Everything in a 23 g folding toy quadcopter is built up on this tray. With heights from the ground and positions from the body's centre, it meets the cover at 18.6 mm, on four 5.3 mm radius lobes at (±18.4, ±18.4) and flanks 32.4 mm apart. It holds a cell 17 × 26 × 6.5 mm, which warms, on 2 mm pads, and a board at 20.9 with 1.6 mm holes at (±13.1, ±6). With the cover it also surrounds a 5 mm lamp on the joint at the nose (-y) and a charge socket, 4.25 mm wide and 3.5 high, under the board at the -x flank; at the tail a switch cap slides astride the wall on two plates 1.7 mm apart. In each lobe an arm with a 3.5 mm bore and its underside at 15.5 turns 120° anticlockwise. The cover's pivot takes over at 20.4, with a pilot for a 1.4 × 9 mm screw from below. The arm's 4 mm radius collar, from 21.7 to 22.6, has a notch at 3.35 mm facing 203° from the open arm at either stop, which about 15 mN·m should free. It must take 1.5 m drops; make 200,000 yearly.

Posts, springs and cell bay are all open to the top, so one ABS moulding can hold them, with walls of 1 mm. The belly goes down to 6.8 mm and has seven slots under the cell. Two flat walls 17.6 mm apart keep the cell straight.

Each hinge post is 3.4 mm across and stands on a 7.2 mm thrust pad at 15.5. It ends at 20.4, so it holds the arm before the cover is on. The screw's head sits in a recess below, and its shank passes up through the post.

Beside each post stands a springy rib, 0.95 mm thick and tapering from 4 to 2.2 mm wide. Its nose is 3.4 mm from the hinge, so the collar bends it 0.6 mm, a strain of 1.4% at most. An opening in the floor lets the mould's steel reach under the nose without a slide.

Two board posts take screws and two carry 1.4 mm pegs. Four ribs rise 1.2 mm past the joint to line up the cover.

The model, in FreeCAD:

```python
"""Lower shell."""

import math
import FreeCAD as App
import Part
from FreeCAD import Vector

HINGE_XY = 18.4
FOLD = 120
CORNERS = {"front left": 225, "front right": 315, "rear right": 45, "rear left": 135}  # bearing of each open arm
CLOCKWISE = ["front right", "rear left"]
WALL = 1
DRAFT = 1
RIB_DRAFT = 0.6
SHUT_OFF = 3  # the taper of faces on which the mould's steel shuts on steel
LEAD_IN = 0.3
SEAM_Z = 18.6
SEAM_BREAK = 0.12
ROOM_PAST = 5  # how far a shell's room is carried past the seam
LOBE_R = 5.3
WAIST = 32.4
FLANK_R = (HINGE_XY**2 + (HINGE_XY - WAIST / 2) ** 2 - LOBE_R**2) / (2 * (LOBE_R + HINGE_XY - WAIST / 2))  # tangent to two lobes
FLANK_CENTRE = WAIST / 2 + FLANK_R
CROWN_Z = 29.8
FLOOR_Z = 13.5
FLOOR_TOP = 14.5
FLOOR_ROUND = 0.4
POCKET_WALL = (3.7, 13)  # from and to, along the folded arm
BELLY_Z = 6.8
BELLY_TOP = (33.4, 33)
BELLY_BOTTOM = (22.6, 29.6)
BELLY_ROOM_TOP = (32, 31.4)
BELLY_ROOM_BOTTOM = (21.6, 28)
BELLY_CORNER = 2
BELLY_ROUND = 1.3
BELLY_BLEND = 2  # into the floor
BELLY_VENT = (1.2, 6)
BELLY_VENT_ROW = (2.5, 7)  # pitch and number
BEZEL_D = 7.2
BEZEL_PROUD = 0.75
LAMP_BORE = 5.2
LOCATOR_X = 10  # ribs that line up the seam
LOCATOR_RISE = 1.2
CORNER_MARK_AT = (1.2, -3.2)  # from each hinge, under the lobe
THRUST_D = 7.2
POST_D = 3.4
POST_TOP = 20.4  # where the lower shell's post meets the upper shell's boss
RUNNING_PLAY = 0.2
SCREW_PILOT = 1.1
SCREW_CLEAR = 1.6
SCREW_RECESS_D = 3
SCREW_SEAT_Z = 14.7
DETENT_AT = 203  # round the hinge, from the open arm
DETENT_FACE = 4.3
DETENT_RIB = (0.95, 4, 2.2)  # thickness, width at the foot and at the top
DETENT_FLARE = (0.4, 1.2)  # width and height of the flare in which the rib's side meets the floor
DETENT_NOSE_R = 0.5
DETENT_NOSE_Z = (21.85, 23.1)
DETENT_LEAD_IN = 0.45
DETENT_TIP = 3.4  # from the hinge to the nose of the unbent rib
ARM_WIDTH = 5.8
ARM_HALF_DEPTH = 3.1
ARM_ROUND = 0.4
HAND_MARK = (0.7, 0.15, 1.2)  # diameter, height and pitch of the pips that tell the hands apart: one for clockwise, two for anticlockwise
CELL = (17, 23, 6.5)  # 651723 pouch
BAY_PLAY = 0.3
BAY_WALL = (16, 14)  # length and top of the flat wall along each side of the cell
BAY_RIB = 1.1
BOARD = (22, 24, 0.8)
BOARD_Z = 20.9
BOARD_POST = (13.1, 6)
BOARD_POST_D = 3.2
BOARD_PILOT_Z = 13
BOARD_PEG_D = 1.4
BOARD_SCREWS = [(-BOARD_POST[0], -BOARD_POST[1]), BOARD_POST]
BOARD_PEGS = [(-BOARD_POST[0], BOARD_POST[1]), (BOARD_POST[0], -BOARD_POST[1])]
LED_LENGTH = 4.5
LED_Y = -(WAIST / 2 - WALL) + 0.15  # the front of its flange
CHARGE_SOCKET = (4.25, 5.5, 3.5)  # Molex PicoBlade 53048, two poles
RAIL = (9, 1.5, 6.4)  # length, thickness and height of the straight stretch of the tail's wall
SLIDER_NECK = (2, 1.8)  # width and height
FIT_PLAY = 0.15
ARM_BOTTOM = SEAM_Z - ARM_HALF_DEPTH
BAY_FLOOR = BELLY_Z + WALL
BOARD_TOP = BOARD_Z + BOARD[2]
RAIL_Y = WAIST / 2 - WALL  # its inner face
SLIDER_Z = SEAM_Z + (SLIDER_NECK[1] + RUNNING_PLAY) / 2
LEAN = math.tan(math.radians(DRAFT))
RIB_LEAN = math.tan(math.radians(RIB_DRAFT))
SHUT_LEAN = math.tan(math.radians(SHUT_OFF))
ORIGIN = Vector(0, 0, 0)
UP = Vector(0, 0, 1)
HINGES = {
    name: App.Placement(ORIGIN, App.Rotation(UP, bearing)) * App.Placement(Vector(HINGE_XY * math.sqrt(2), 0, 0), App.Rotation())
    for name, bearing in CORNERS.items()
}


def at_hinges(shape):
    return [shape.transformed(hinge.toMatrix()) for hinge in HINGES.values()]


def at_places(shape, places):
    return [shape.translated(Vector(x, y, 0)) for x, y in places]


def polygon(points):
    return Part.makePolygon([*points, points[0]])


def turned(profile):
    """A solid of revolution about z from (radius, z) corners."""
    return Part.Face(polygon([Vector(r, 0, z) for r, z in profile])).revolve(ORIGIN, UP, 360)


def pin(d, z0, z1, lead=0.0, draft=RIB_DRAFT):
    """A round post of diameter d at z0 that narrows toward z1, where it may end in a lead-in."""
    way, r = math.copysign(1, z1 - z0), d / 2 - abs(z1 - z0) * math.tan(math.radians(draft))
    tip = [(r, z1 - way * lead), (r - lead, z1)] if lead else [(r, z1)]
    return turned([(0, z0), (d / 2, z0), *tip, (0, z1)])


def mouth(d, z, way, lead=LEAD_IN):
    """The lead-in of a hole of diameter d that starts at z and runs up (1) or down (-1)."""
    return turned([(0, z - way * lead), (d / 2 + 2 * lead, z - way * lead), (d / 2 - lead / 2, z + way * 1.5 * lead), (0, z + way * 1.5 * lead)])


def frustum(one, other):
    """A solid with flat sides between two level rectangles, each given as (x0, x1, y0, y1, z)."""
    (x0, x1, y0, y1, z0), (u0, u1, v0, v1, z1) = sorted((one, other), key=lambda end: end[4])
    wedge = Part.makeWedge(x0, z0, -y1, -v1, u0, x1, z1, -y0, -v0, u1)  # rises along y
    return wedge.rotated(ORIGIN, Vector(1, 0, 0), 90)


def block(x0, x1, y0, y1, z0, z1, draft=RIB_DRAFT):
    """A rib or a pocket that has these sizes at z0 and narrows toward z1."""
    less = abs(z1 - z0) * math.tan(math.radians(draft))
    return frustum((x0, x1, y0, y1, z0), (x0 + less, x1 - less, y0 + less, y1 - less, z1))


def body_plan(inset, z):
    """Four round lobes joined by four hollow flanks."""
    toward_flank = Vector(-HINGE_XY, FLANK_CENTRE - HINGE_XY, 0).normalize()
    meet = Vector(HINGE_XY, HINGE_XY, 0) + toward_flank * (LOBE_R - inset)
    tip = HINGE_XY + (LOBE_R - inset) / math.sqrt(2)
    edges = []
    for quarter in range(4):
        turn = App.Rotation(UP, 90 * quarter)
        for arc in ([(meet.y, meet.x), (tip, tip), (meet.x, meet.y)], [(meet.x, meet.y), (0, WAIST / 2 - inset), (-meet.x, meet.y)]):
            edges.append(Part.Arc(*(turn.multVec(Vector(x, y, z)) for x, y in arc)).toShape())
    return Part.Wire(edges)


def body_prism(end_z, inset=0.0):
    """The body's wall from the seam down to end_z, drafted. The outside has a broken edge at the seam; a room runs on past it."""
    start = [(inset - LEAN * ROOM_PAST, SEAM_Z + ROOM_PAST)] if inset else [(SEAM_BREAK, SEAM_Z), (0, SEAM_Z - SEAM_BREAK)]
    return Part.makeLoft([body_plan(*row) for row in [*start, (inset + LEAN * (SEAM_Z - end_z), end_z)]], True, True)


def hull(inset=0.0):
    """The lower body with its belly as one solid, or the room inside it. The hollow flanks run on down into the belly."""
    share = inset / WALL
    bottom = BELLY_Z + inset
    floor = FLOOR_Z + (FLOOR_TOP - FLOOR_Z) * share
    ends = []
    for z, outside, inside in ((bottom, BELLY_BOTTOM, BELLY_ROOM_BOTTOM), (floor, BELLY_TOP, BELLY_ROOM_TOP)):
        x, y = ((size + (room - size) * share) / 2 for size, room in zip(outside, inside))
        ends.append(polygon([Vector(-x, -y, z), Vector(x, -y, z), Vector(x, y, z), Vector(-x, y, z)]))
    underside = Part.makeLoft(ends, True, True)
    corners = [e for e in underside.Edges if bottom + 0.1 < e.CenterOfMass.z < floor - 0.1]
    underside = underside.makeFillet(BELLY_CORNER - inset, corners)
    underside = underside.makeFillet(BELLY_ROUND - inset, [e for e in underside.Edges if e.CenterOfMass.z < bottom + 0.01])
    above = Part.makeBox(3 * WAIST, 3 * WAIST, CROWN_Z, Vector(-1.5 * WAIST, -1.5 * WAIST, floor))
    underside = underside.fuse(above).Solids[0]
    if not inset:
        blend = [e for e in underside.Edges if abs(e.CenterOfMass.z - floor) < 0.01 and e.CenterOfMass.Length < WAIST]
        underside = underside.makeFillet(BELLY_BLEND, blend)
    body = body_prism(BELLY_Z - 1, inset).common(underside).Solids[0]
    if not inset:
        walls = [face for face in body.Faces if min(v.Z for v in face.Vertexes) < floor + 0.1 < max(v.Z for v in face.Vertexes)]
        feet = [e for face in walls for e in face.Edges if max(v.Z for v in e.Vertexes) < floor + 0.1]
        body = body.makeFillet(FLOOR_ROUND, feet)
    return body


def arm_slot(end_z, reach=14):
    """What one arm sweeps through, from the seam down to end_z. Its two ends are the arm's stops, and meet the beam near its top and bottom edges."""
    half = ARM_WIDTH / 2 + (SHUT_LEAN - LEAN) * (ARM_HALF_DEPTH - ARM_ROUND)
    ends = []
    for z in (SEAM_Z + 1, end_z):
        side = half + SHUT_LEAN * (z - SEAM_Z)
        back = Vector(-side / math.tan(math.radians(FOLD / 2)), -side, z)
        far = App.Rotation(UP, FOLD).multVec(Vector(reach, side, z))
        ends.append(polygon([back, Vector(reach / 2, -side, z), Vector(reach / 2, far.y, z), far]))
    return Part.makeLoft(ends, True, True)


def pocket_wall(end_z):
    """The back of the pocket in which a folded arm lies, with stock on the side that the slot trims."""
    return block(*POCKET_WALL, ARM_WIDTH / 2 - 0.3, ARM_WIDTH / 2 + WALL + 0.18, end_z, SEAM_Z).rotated(ORIGIN, UP, FOLD)


def bezel():
    """The half of the ring round the lamp that lies below the seam."""
    r, back, front = BEZEL_D / 2, -WAIST / 2 + 0.1, -WAIST / 2 - BEZEL_PROUD
    profile = [(0, back), (r, back), (r, front + LEAD_IN), (r - LEAD_IN, front), (0, front)]
    return Part.Face(polygon([Vector(x, y, SEAM_Z) for x, y in profile])).revolve(Vector(0, 0, SEAM_Z), Vector(0, 1, 0), 180)


def lamp_bore():
    return Part.makeCylinder(LAMP_BORE / 2, LED_LENGTH, Vector(0, LED_Y - LED_LENGTH, SEAM_Z), Vector(0, 1, 0))


def switch_rail():
    """Makes the tail's wall flat on both sides, below the seam, for the switch cap to ride on."""
    length, thick, high = RAIL
    inner = block(-length / 2, length / 2, RAIL_Y - 0.12, RAIL_Y + WALL, SEAM_Z - high, SEAM_Z).common(hull(WALL / 2))
    rail = block(-length / 2, length / 2, RAIL_Y + 0.75, RAIL_Y + thick, SEAM_Z, SLIDER_Z - high / 2, DRAFT)
    return rail.fuse(inner)


def charge_notch():
    """The part of the charge socket's opening that lies below the seam."""
    end = BOARD_Z - CHARGE_SOCKET[2] - FIT_PLAY
    half = CHARGE_SOCKET[0] / 2 + FIT_PLAY + SHUT_LEAN * (abs(end - SEAM_Z) + 1)
    return block(-WAIST / 2 - 2, -WAIST / 2 + 2, -half, half, SEAM_Z + 1, end, SHUT_OFF)


def detent_section(z):
    """The inner face and the half width of the detent's rib at this height. It leans a little toward the hinge, for the steel under the nose."""
    _, foot, top = DETENT_RIB
    down = DETENT_NOSE_Z[1] - z
    return DETENT_FACE + RIB_LEAN * down, (top + (foot - top) * down / (DETENT_NOSE_Z[1] - FLOOR_TOP)) / 2


def detent_rib():
    """A tapered springy rib beside the root. The round nose at its top has a lead-in for the arm, which comes from above."""
    thick, (flare, rise) = DETENT_RIB[0], DETENT_FLARE
    low, high = DETENT_NOSE_Z
    r, centre, back = DETENT_NOSE_R, DETENT_TIP + DETENT_NOSE_R, DETENT_FACE + thick / 2
    a, b, c, d = Vector(back, r, low), Vector(centre, r, low), Vector(centre, -r, low), Vector(back, -r, low)
    outline = [Part.LineSegment(a, b), Part.Arc(b, Vector(DETENT_TIP, 0, low), c), Part.LineSegment(c, d), Part.LineSegment(d, a)]
    nose = Part.Face(Part.Wire([curve.toShape() for curve in outline])).extrude(Vector(0, 0, high - low))
    rim = [e for e in nose.Edges if e.CenterOfMass.z > high - 0.01 and e.CenterOfMass.x < back - 0.01]
    nose = nose.makeChamfer(DETENT_LEAD_IN - 0.1, DETENT_LEAD_IN, rim)
    points = []
    for z, wider in ((FLOOR_Z - 2, flare), (FLOOR_TOP, flare), (FLOOR_TOP + rise, 0), (high, 0)):
        face, half = detent_section(z)
        points.append(Vector(face, half + wider, z))
    for z in (high, FLOOR_Z - 2):
        face, half = detent_section(z)
        points.append(Vector(face, -half, z))
    rib = Part.Face(polygon(points)).extrude(Vector(thick, 0, 0))
    return rib.fuse(nose).rotated(ORIGIN, UP, DETENT_AT)


def detent_window():
    """The opening in the floor through which the cavity's steel rises under the nose."""
    ends = []
    for z in (FLOOR_Z - 3, DETENT_NOSE_Z[0]):
        face, half = detent_section(z)
        ends.append((DETENT_TIP - 0.05 - SHUT_LEAN * (DETENT_NOSE_Z[0] - z), face, -half, half, z))
    return frustum(*ends).rotated(ORIGIN, UP, DETENT_AT)


def screw_recess():
    """Takes a shell screw's head, and lets its shank up through the post."""
    return pin(SCREW_RECESS_D, FLOOR_Z - 1, SCREW_SEAT_Z).fuse(pin(SCREW_CLEAR, SCREW_SEAT_Z, POST_TOP))


def belly_vents():
    pitch, count = BELLY_VENT_ROW
    r, end = BELLY_VENT[0] / 2, BELLY_VENT[1] / 2
    a, b = Vector(r, r - end, BELLY_Z), Vector(r, end - r, BELLY_Z)
    c, d = Vector(-r, end - r, BELLY_Z), Vector(-r, r - end, BELLY_Z)
    outline = [Part.LineSegment(a, b), Part.Arc(b, Vector(0, end, BELLY_Z), c), Part.LineSegment(c, d), Part.Arc(d, Vector(0, -end, BELLY_Z), a)]
    vent = Part.Face(Part.Wire([curve.toShape() for curve in outline])).extrude(Vector(0, 0, WALL))
    return at_places(vent, [((k - (count - 1) / 2) * pitch, 0) for k in range(count)])


def hand_marks(count, z0, z1):
    """A row of pips along x: one for a clockwise rotor, two for an anticlockwise one."""
    d, _, pitch = HAND_MARK
    return at_places(pin(d, z0, z1, draft=SHUT_OFF), [((k - (count - 1) / 2) * pitch, 0) for k in range(count)])


def locator():
    """A rib on the closed half of a flank. It rises past the seam, just inside the upper shell's wall."""
    inside, top = FLANK_R + WALL, SEAM_Z + LOCATOR_RISE
    foot = block(-BAY_RIB / 2, BAY_RIB / 2, inside - WALL / 2, inside + 1.25, FLOOR_Z + 0.3, SEAM_Z)
    tongue = block(-WALL / 2, WALL / 2, inside + FIT_PLAY, inside + 1.2, SEAM_Z, top)
    edge = min((e for e in tongue.Edges if e.CenterOfMass.z > top - 0.01), key=lambda e: e.CenterOfMass.y)
    rib = foot.fuse(tongue.makeChamfer(LEAD_IN, [edge]))
    return rib.rotated(ORIGIN, UP, -math.degrees(math.asin(LOCATOR_X / inside))).translated(Vector(0, -FLANK_CENTRE, 0))


bay_x, (bay_length, bay_top) = CELL[0] / 2 + BAY_PLAY, BAY_WALL
bay_wall = block(bay_x - 0.05, bay_x + BAY_RIB - 0.05, -bay_length / 2, bay_length / 2, BELLY_Z, bay_top)
bay_edge = min((e for e in bay_wall.Edges if e.CenterOfMass.z > bay_top - 0.01), key=lambda e: e.CenterOfMass.x)
bay_wall = bay_wall.makeChamfer(LEAD_IN, [bay_edge])
bay_wall = bay_wall.fuse([
    block(bay_x + WALL / 2, BOARD_POST[0], y - BAY_RIB / 2, y + BAY_RIB / 2, BELLY_Z, bay_top - 1)
    for y in (-BOARD_POST[1], BOARD_POST[1])
])

ribs = bay_wall.fuse([
    bay_wall.rotated(ORIGIN, UP, 180),
    *at_hinges(pocket_wall(FLOOR_Z - 1)),
    *at_hinges(detent_rib()),
    *at_places(pin(BOARD_POST_D, BAY_FLOOR, BOARD_Z), BOARD_SCREWS),
    *at_places(pin(BOARD_PEG_D + 1, BAY_FLOOR, BOARD_Z), BOARD_PEGS),
])
ribs = ribs.common(hull(WALL / 2))

post = pin(THRUST_D, FLOOR_TOP, ARM_BOTTOM).fuse(pin(POST_D, ARM_BOTTOM, POST_TOP, LEAD_IN / 2))

shell = hull().fuse(bezel())
shell = shell.cut(hull(WALL))
shell = shell.cut(belly_vents())
shell = shell.fuse(ribs)
shell = shell.fuse(switch_rail())
shell = shell.cut(at_hinges(arm_slot(FLOOR_TOP)))
shell = shell.cut(lamp_bore())
shell = shell.cut(charge_notch()).removeSplitter()
shell = shell.fuse([locator().rotated(ORIGIN, UP, 90 * quarter) for quarter in range(4)])
shell = shell.fuse(at_hinges(post))
shell = shell.cut(at_hinges(detent_window()))
shell = shell.cut(at_hinges(screw_recess()))
marks = []
for name, hinge in HINGES.items():  # each corner is marked like its propeller
    for pip in hand_marks(1 if name in CLOCKWISE else 2, FLOOR_Z + 0.2, FLOOR_Z - HAND_MARK[1]):
        marks.append(pip.translated(Vector(*CORNER_MARK_AT, 0)).transformed(hinge.toMatrix()))
shell = shell.fuse(marks)
shell = shell.cut(at_places(pin(SCREW_PILOT + 0.04, BOARD_Z, BOARD_PILOT_Z), BOARD_SCREWS))
shell = shell.cut(at_places(mouth(SCREW_PILOT, BOARD_Z, -1, LEAD_IN / 2), BOARD_SCREWS))
shell = shell.fuse(at_places(pin(BOARD_PEG_D, BOARD_Z, BOARD_TOP + 0.6, LEAD_IN), BOARD_PEGS))

result = shell.removeSplitter()
Part.show(result)
```
